Inside a pipette's detachable head, a motor screw that only touches this part must drive the piston bar, while a spring keeps the two in contact. With the pistons at zero and heights taken from the bar's top face, the screw's 5 mm tip bears at 51 mm; the spring, 6.8 mm inside and 8.4 mm outside, stands on a step at 23 mm and needs 25.5 mm of length; below the step is a 5 mm hole down to 18.5 mm, and above it a 9 mm bore up to 64 mm, which must still guide the part at the top of its travel, 14 mm up. The bar has a 2.4 mm screw hole on the axis, the motor can push 30 N, and the head is autoclaved at 121 °C; plan for 5,000 a year.

The rod is a slim column with a head that does three jobs: it takes the screw's tip, seats the spring and slides in the bore. At 8.6 mm across it runs with 0.2 mm a side. It is 2.5 mm thick, so at the top of the travel 64 - 62.5 = 1.5 mm of it is still in the bore. A 6.4 mm spigot under it centres the spring.

PEI stays stiff at autoclave heat, and moulding gives the stepped shape directly. The 4 mm shank buckles at about π² x 3,200 x 12.6 / 51² = 153 N, five times the motor's push. Its lowest 8 mm are 4.4 mm thick, which leaves 1.3 mm of wall round the 1.8 mm hole for a tapping screw and still clears the 5 mm hole.

It is moulded lying down, with a side pin for the screw's hole. The gate sits on a flat of the head, 3.7 mm from the axis, so its stub has 0.8 mm of room before the bore.

CAD program (CadQuery, mm):

```python
"""Pushrod."""

import cadquery as cq

PILOT = 1.8
PUSHROD_L = 51
PUSHROD_HEAD = 2.5
PUSHROD_PILOT = 8
PUSHROD_FLAT = 3.7  # keeps the gate's vestige off the 9 mm bore

neck = PUSHROD_L - PUSHROD_HEAD
rod = (
    cq.Workplane("XZ")
    .polyline([(0, 0), (2.2, 0), (2.2, PUSHROD_PILOT), (2, PUSHROD_PILOT + 1), (2, neck - 1.5), (3.2, neck - 0.8), (3.2, neck),
               (4.1, neck), (4.3, neck + 0.4), (4.3, PUSHROD_L - 0.3), (3, PUSHROD_L), (0, PUSHROD_L)])  # a spigot centres the spring
    .close()
    .revolve(360, (0, 0), (0, 1))
)
flat = (
    cq.Workplane("XY", origin=(PUSHROD_FLAT, 0, neck))
    .box(5 - PUSHROD_FLAT, 10, PUSHROD_HEAD, centered=(False, True, False))
)
pilot = cq.Workplane("XY").circle(PILOT / 2).extrude(PUSHROD_PILOT)

result = rod.cut(flat).cut(pilot)
```
